A walking robot's battery enters its trunk from the right and must stay put when the robot topples; staff take it out only to renew it. Take x forward and y left from the trunk's centre, z up from the hip axes. The pack is 34.5 (x) × 52 (y) × 30.5 mm and weighs 115 g. It rests on 3 mm foam, and a 3 mm foam pad, squeezed to 2 mm, takes up its length. The bay is 35.6 mm wide in x, with servos below z = 9.5 and above z = 45.5. On the right, the trunk's outer face is at y = −40.5, with M2 threads at x = ±12.9, z = 49. Two 1.5 mm charging wires come out there near x = 13, z = 36. The power lead leaves the pack's inner end between z = 27 and 38. 1,000 a year.

Height is the tight dimension. A 1.2 mm floor with its underside at z = 9.7 clears the lower servos by 0.2 mm. With foam and pack on it, the top comes to 9.7 + 1.2 + 3 + 30.5 = 44.4, which leaves 1.1 mm under the upper servos.

One piece of 5052 sheet, laser-cut and bent, does the job without tooling. The door and the inner lip stand 54 mm apart inside: 52 for the pack and 2 for the squeezed pad. The lip is only 10 mm high, so the power lead passes above it.

The door lies on the trunk's outer face and hangs by two ears. Their screw holes are slots 3 mm long in x, which take up the tolerance on the threads' spacing. In height a screw has only 0.1 mm of play each way. With the 0.2 mm under the floor, that lets the floor sit at most 0.3 mm too low at the door, so the drawing must hold the slots 39.3 ± 0.25 mm above the floor's underside there, which is usual for one bend. The bend's angle, usually good to ±1°, moves the inner lip by another 54 × tan 1° = 0.9 mm. Upward, the 1.1 mm over the pack and the foam under it take that. Downward, the 0.2 mm is used up: the inner end rests on the lower servos, and the 1.2 mm floor springs by up to 0.9 mm, which takes some 5 N and harms neither. A notch in the front edge, from z = 32 to 40, lets the charging wires out. At the rear edge a tab is bent outward and stands 9 mm proud, with a 3 mm hole, for pulling the drawer out.

CAD program (build123d, mm):

```python
"""Battery drawer."""

from functools import cache
from build123d import *

SERVO_H = 35.6
SERVO_TOP = SERVO_H / 2
SILVER, BLACK = 1.5, 1.2
CLEAR = 2.2
YOKE_OUT = 24
YOKE_IN = YOKE_OUT - SILVER
SHOULDER_Y = 61.5
SHOULDER_REACH = 17.5
FRAME_Y = SHOULDER_Y - SHOULDER_REACH - (YOKE_IN - SERVO_TOP)
TAB_X = 12.9
TAB_Z = (46, 68)
DOOR_Z = 49
SIDE_W = 33
TAB_SLOT = 3  # the screws of the door's ears float in slots this long, along x
BAY_LOW, DRAWER_W, DRAWER_LIP = 9.7, 29, 10
PULL_L, PULL_Z = 9, (28, 40)  # the drawer's pull tab
PAD_T = 3
PAD_GRIP = 1
BATTERY = (34.5, 52, 30.5)  # five 2/3 A cells standing in two rows
BAY_END = BATTERY[1] + PAD_T - PAD_GRIP - FRAME_Y - BLACK
CHARGE_NOTCH = (11, 32, 40)  # inner end, bottom and top of the charging lead's way through the door
X, Y, Z = Vector(1, 0, 0), Vector(0, 1, 0), Vector(0, 0, 1)


def both_sides(half):
    """An outline from its half at +u."""
    return [*half, *[(-u, *rest) for u, *rest in reversed(half) if u]]


def either_side(points):
    return [(k * y, z) for y, z in points for k in (1, -1)]


def outline(points, plane=Plane.XY, holes=()):
    """A sketch through corners (u, v) or (u, v, radius), less holes (diameter, places)."""
    with BuildSketch(plane) as sketch:
        Polygon(*[p[:2] for p in points], align=None)
        for u, v, *radius in points:
            if radius:
                fillet(sketch.vertices().sort_by_distance((u, v, 0))[0], radius[0])
        for d, places in holes:
            with Locations(*places):
                Circle(d / 2, mode=Mode.SUBTRACT)
    return sketch.sketch


def fold(at, out, up, length, t, angle=90):
    """The bend that starts at `at` on the outer face of a sheet running along `out`, and turns it toward `up`."""
    at = Vector(at)
    with BuildPart() as bend:
        with BuildSketch(Plane(at + up * (t / 2), x_dir=up, z_dir=out)):
            Rectangle(t, length)
        revolve(axis=Axis(at + up * (2 * t), out.cross(up)), revolution_arc=angle)
    return bend.part


def side_screws(heights):
    return either_side([(TAB_X, z) for z in heights])


def tab_slots(plane, heights):
    with BuildSketch(plane) as slots:
        with Locations(*side_screws(heights)):
            SlotOverall(TAB_SLOT, CLEAR)
    return slots.sketch


@cache
def make_battery_drawer():
    """Slides in from the right, over the hip servos. Its door hangs by two ears, with a pull tab behind and a notch for the charging lead in front"""
    root, near, far, edge = 2 * BLACK, -FRAME_Y - 2 * BLACK, BAY_END + BLACK, SIDE_W / 2
    (low, high), (deep, sill, lintel), neck = PULL_Z, CHARGE_NOTCH, root - edge
    ears = both_sides([(edge, DOOR_Z + 3.2, 2), (TAB_X - 3.3, DOOR_Z + 3.2, 2), (TAB_X - 3.3, TAB_Z[0], 2)])
    notch = [(edge, sill, 1), (deep, sill, 3), (deep, lintel, 3), (edge, lintel, 1)]
    relief = lambda z, way: [(-edge, z + way * 2, 0.8), (neck + 1.5, z + way * 2, 0.9), (neck + 1.5, z, 0.9), (neck, z)]
    door = [(edge, BAY_LOW + root), *notch, *ears, *relief(high, 1), *relief(low, -1)[::-1], (-edge, BAY_LOW + root)]
    tab = [(near - BLACK, low), (near - BLACK, high), (near - PULL_L, high, 3), (near - PULL_L, low, 3)]
    face = Plane.XZ.offset(-near)
    with BuildPart() as drawer:
        extrude(outline(both_sides([(DRAWER_W / 2, near + root), (DRAWER_W / 2, far - root)]), Plane.XY.offset(BAY_LOW)), amount=BLACK)
        add([fold((0, near + root, BAY_LOW), -Y, Z, DRAWER_W, BLACK), fold((0, far - root, BAY_LOW), Y, Z, DRAWER_W, BLACK)])
        extrude(outline(door, face), amount=-BLACK)
        extrude(tab_slots(face, [DOOR_Z]), amount=-BLACK, mode=Mode.SUBTRACT)
        add(fold((neck, near + BLACK, (low + high) / 2), -X, -Y, high - low, BLACK))
        extrude(outline(tab, Plane.YZ.offset(-edge), [(3, [(near - PULL_L + 3.5, (low + high) / 2)])]), amount=BLACK, dir=X)
        extrude(outline(both_sides([(DRAWER_W / 2, BAY_LOW + root), (DRAWER_W / 2, BAY_LOW + DRAWER_LIP, 3)]), Plane.XZ.offset(-far)), amount=BLACK)
    return drawer.part


result = make_battery_drawer()
```
